Thinned wafers are rinsed and spun dry at 3000 rpm. We need the bowl that catches the water and holds the motor dry beneath it.

Heights are from the deck on which it stands:
- Motor: flange 60 mm square facing up at 45 mm, pilot 50 x 3 mm, four M5 x 20 screws on 70 mm through an 8 mm flange, shaft 14 mm. Its plugs reach 39 mm from the axis.
- Shaft seal: 14 x 30 x 7 mm.
- Spin table: its 28 mm hub begins at 59 mm.
- Splash guard: a tube 250 mm outside, from 22 to 83 mm, which rises by 50 mm. An arm from its top edge passes outward over the bowl.
- Deck: 15 mm thick, with three M5 x 25 screws from below, evenly spaced on a 180 mm circle, one of them directly to the right of the axis.
- Drain: G1/2 from below, 110 mm behind the axis.

Deionised water with traces of silicon, 20 to 30 °C. The robot's well begins 150 mm from the axis. 120 a year.

Water has to stay outside a motor that stands in the middle of it, so the bowl is a ring-shaped sink round a hollow boss. I turn it from PVC, which the water doesn't attack.

The outside is 270 mm and the bore 260 mm, which leaves the guard 5 mm all round. The rim is 78 mm high. The raised guard's lower edge is at 72 mm, so the two still overlap by 6 mm, and the guard's arm clears the rim by 5 mm when it is down.

The boss is 112 mm across with 8 mm walls, so the motor and its plugs have a 96 mm hollow. Its top is at 57 mm, 39 mm above the sink's floor and 2 mm under the turning hub. The 12 mm roof holds the seal above the motor's pilot. The motor's threads go through it and need sealant.

The floor is 18 mm thick. The deck's screws get blind threads 12 mm deep, with about 2 mm left above the drill's point, so they can't leak.

The part in FreeCAD (millimetres):

```python
"""Spinner bowl."""

import math
import FreeCAD as App
import Part
from FreeCAD import Vector

GLUE = 0.1  # play of the motor's pilot in its bore, on the diameter
EDGE = 0.5  # broken edges
COARSE = {3: 0.5, 4: 0.7, 5: 0.8, 6: 1, 8: 1.25, 10: 1.5, 12: 1.75, 16: 2, 20: 2.5}
DRILL_POINT = 118
G12 = 20.96  # pipe thread, ISO 228
BOWL_D = 270
BOWL_H = 78
BOWL_WALL = 5
BOWL_SEAT = 45  # of the motor under a sink's boss
BOSS_WALL = 8
BOWL_PCD = 180
BOWL_DRAIN = 110
BOWL_FLOOR = 18
SPIN_BOSS = (112, 57)  # diameter, height
SPIN_PILOT = 50
SPIN_LIP_SEAL = 30
LIP_SEAL = (7, 0.3)  # height, and how much its rubber case is oversize
SPIN_PCD = 70


def polar(radius, angle):
    return (radius * math.cos(math.radians(angle)), radius * math.sin(math.radians(angle)))


def circle(pcd, count, z, start=0):
    """Points on a bolt circle."""
    return [Vector(*polar(pcd / 2, start + 360 * k / count), z) for k in range(count)]


def drill(d, depth, places):
    return [Part.makeCylinder(d / 2, depth, p) for p in places]


def point_length(d):
    return d / 2 / math.tan(math.radians(DRILL_POINT / 2))


def core_size(size):
    return round(size - COARSE[size], 1)


def tap_drill_depth(size, depth):
    return depth + 3 * COARSE[size]


def tap(size, depth, places):
    """A blind thread, drilled three pitches deeper."""
    core, drilled = core_size(size), tap_drill_depth(size, depth)
    tool = turned((0, 0), (size, 0), (size, depth), (core, depth), (core, drilled), (0, drilled + point_length(core)))
    return [tool.translated(p) for p in places]


def turned(*profile):
    """A closed profile of (diameter, z), revolved about z."""
    points = [Vector(d / 2, 0, z) for d, z in profile]
    section = Part.Face(Part.makePolygon(points + points[:1]))
    return section.revolve(Vector(0, 0, 0), Vector(0, 0, 1), 360)


def bowl(d, high, boss, pilot, seal, holes):
    """A sink round a hollow boss, whose lip seal keeps its motor dry."""
    (wide, top), inside = boss, d - 2 * BOWL_WALL
    hollow = wide - 2 * BOSS_WALL
    seal_z = top - LIP_SEAL[0] - 1
    body = turned(
        (hollow + 2 * EDGE, 0), (d - 2 * EDGE, 0), (d, EDGE),
        (d, high - EDGE), (d - 2 * EDGE, high), (inside, high),
        (inside, BOWL_FLOOR), (wide, BOWL_FLOOR), (wide, top), (seal, top),
        (seal, seal_z), (pilot + GLUE, seal_z), (pilot + GLUE, BOWL_SEAT),
        (hollow, BOWL_SEAT), (hollow, EDGE),
    )
    return body.cut(tap(5, 12, holes))


part = bowl(BOWL_D, BOWL_H, SPIN_BOSS, SPIN_PILOT, SPIN_LIP_SEAL, circle(BOWL_PCD, 3, 0))
part = part.cut(drill(5, SPIN_BOSS[1] - BOWL_SEAT, circle(SPIN_PCD, 4, BOWL_SEAT, 45)))
part = part.cut(drill(G12, BOWL_FLOOR, [Vector(0, BOWL_DRAIN, 0)]))

result = part
Part.show(result)
```
